The side wall of a bench cabinet is 1.5 mm steel, and six fittings crowd together near its foot. People pull on the hoses and cables there, so the wall needs backing on its outside.

Positions are in mm, first back from the cabinet's front, then up from the wall's lower edge, with the bench 15 mm below that edge:

- four water couplings on M10 necks at (237, 75), (267, 75), (237, 37) and (267, 37), flanges up to 20 mm across
- a water valve on an M10 neck at (210, 37), 18 mm across
- a heater socket on an M16 neck at (208, 73), 26 mm across its corners

Every fitting is clamped by a nut inside the wall, and its neck can take another 2 mm of thickness. Expect water drips and wiping with 70% ethanol. Yearly need: 300.

A doubler is the simplest backing: a second 1.5 mm steel sheet brings the wall to 3 mm round the fittings. Bending stiffness goes with the cube of thickness in a solid sheet; two loose sheets give only twice, but the six nuts clamp these together, so the result lies between.

I laser-cut it from DC01, tumble it so no edge is sharp, and powder-coat it against drips and ethanol.

The plate is 94 x 90 mm with 2 mm corners. It reaches past the flange of every fitting, so each one seats fully on flat metal. Its lower edge stays 1 mm above the wall's own.

The holes are 10.4 mm for the M10 necks and 16.4 mm for the M16 neck. The fittings' own nuts hold the plate, so it has no screw holes.

The model, in CadQuery:

```python
"""Water plate: x runs back from the cabinet's front, y up from the bench, so y is 15 more than the brief's heights."""

import cadquery as cq

SHEET = 1.5
WATER_PLATE, WATER_PLATE_SIZE = (238, 61), (94, 90)
HEATER, WATER_VALVE = (208, 88), (210, 52)
COUPLINGS = [(237, 90), (267, 90), (237, 52), (267, 52)]

plate = (
    cq.Workplane("XY")
    .center(*WATER_PLATE)
    .rect(*WATER_PLATE_SIZE)
    .extrude(SHEET)
    .edges("|Z")
    .fillet(2)
)
heater_hole = cq.Workplane("XY").pushPoints([HEATER]).circle(16.4 / 2).extrude(SHEET)
coupling_holes = (
    cq.Workplane("XY")
    .pushPoints([WATER_VALVE] + COUPLINGS)
    .circle(10.4 / 2)
    .extrude(SHEET)
)

result = plate.cut(heater_hole).cut(coupling_holes)
```
